The text display of a small soccer robot should lean back 30° from upright, so that pupils who stand over the field can read it. Its module is 90 × 38 mm with 3.2 mm holes at 84 × 31 mm, and it is carried by two pillars, 5 mm across flats with M3 threads in their tops, 96 mm apart across the robot. From the pillars' tops, a circuit board's front edge lies 6 mm forward and 15 mm down, and the module must hang in front of it. A finger or another robot may push on the middle of the display with 50 N. Ten robots a year need one each.

The display hangs below the points that carry it, so one bent sheet does the job: a short flange on the pillars and a face that slopes down and forward from it. The bend is 60°, with an inside radius of 2 mm.

The sheet is 106 mm wide, which leaves 5 mm beyond each pillar screw. The sloping face is 44 mm long for the 38 mm module. Where it passes the circuit board's edge, it stands more than 5 mm clear.

The push acts 22 mm below the bend: 50 × 22 = 1.1 N·m. If only 15 mm of width at each pillar carried its half, 2 mm sheet would see 550 / (15 × 2² / 6) = 55 MPa, far below yield. 5052 also bends without cracking.

The outline is laser-cut. The holes lie close to the bend, which would pull them out of shape, so they are drilled afterwards. Corners are rounded to 3 mm for the hands, and the plate is painted black.

The model, in OpenSCAD:

```openscad
// Display plate. The flange lies on z = 0, with its two screws on the Y axis.

$fn = 96;
eps = 0.01;

RIGHT = -1;
LEFT = 1;
SIDES = [RIGHT, LEFT];
CLEAR_3 = 3.4;
STACK_PITCH = [86, 96];
PLATE_W = 106;
PLATE_T = 2;
PLATE_R = 2;
PLATE_BACK = 7;
PLATE_FOLD = 5;
PLATE_L = 44;
PLATE_CORNER = 3;
PLATE_LEAN = 30;
LCD_HOLES = [84, 31];
LCD_DROP = 22;
LCD_SCREWS = [for (i = [-1, 1], j = [-1, 1]) [i * LCD_HOLES[0] / 2, j * LCD_HOLES[1] / 2]];

// Middle of the sheet, in X and Z
fold = [PLATE_FOLD - PLATE_T / 2 * tan(45 - PLATE_LEAN / 2), PLATE_T / 2];
tip = fold + [sin(PLATE_LEAN), -cos(PLATE_LEAN)] * PLATE_L;
normal = [cos(PLATE_LEAN), sin(PLATE_LEAN)];
bend = [fold[0] - (PLATE_R + PLATE_T / 2) * tan(45 - PLATE_LEAN / 2), -PLATE_R];

function arc(c, r, from, to, n = 16) =
    [for (i = [0:n]) let (a = from + (to - from) * i / n) c + r * [cos(a), sin(a)]];

module profile() {
    polygon(concat(
        [[-PLATE_BACK, 0], [-PLATE_BACK, PLATE_T]],
        arc(bend, PLATE_R + PLATE_T, 90, PLATE_LEAN),
        [tip + normal * PLATE_T / 2, tip - normal * PLATE_T / 2],
        arc(bend, PLATE_R, PLATE_LEAN, 90)
    ));
}

// Rounds both corners of an end at x = 0, with the plate towards +x
module end_corners() {
    for (m = [0, 1])
        mirror([0, m, 0])
            translate([0, PLATE_W / 2, 0])
                linear_extrude(PLATE_T + 2 * eps, center = true)
                    difference() {
                        translate([-eps, -PLATE_CORNER])
                            square(PLATE_CORNER + eps);
                        translate([PLATE_CORNER, -PLATE_CORNER])
                            circle(PLATE_CORNER);
                    }
}

// Screw hole down from the face at z = 0
module screw_hole() {
    translate([0, 0, -PLATE_T - eps])
        cylinder(d = CLEAR_3, h = PLATE_T + 2 * eps);
}

// Outer face of the leaning part: x across the plate, y up the slope
module lcd_plane() {
    translate([PLATE_FOLD, 0, PLATE_T])
        rotate([0, 90 - PLATE_LEAN, 0])
            rotate(90)
                children();
}

difference() {
    rotate([90, 0, 0])
        linear_extrude(PLATE_W, center = true)
            profile();

    translate([-PLATE_BACK, 0, PLATE_T / 2])
        end_corners();
    translate([tip[0], 0, tip[1]])
        rotate([0, 90 - PLATE_LEAN, 0])
            rotate(180)
                end_corners();

    for (s = SIDES)
        translate([0, s * STACK_PITCH[1] / 2, PLATE_T])
            screw_hole();

    lcd_plane()
        for (p = LCD_SCREWS)
            translate([p[0], p[1] - LCD_DROP, 0])
                screw_hole();
}
```
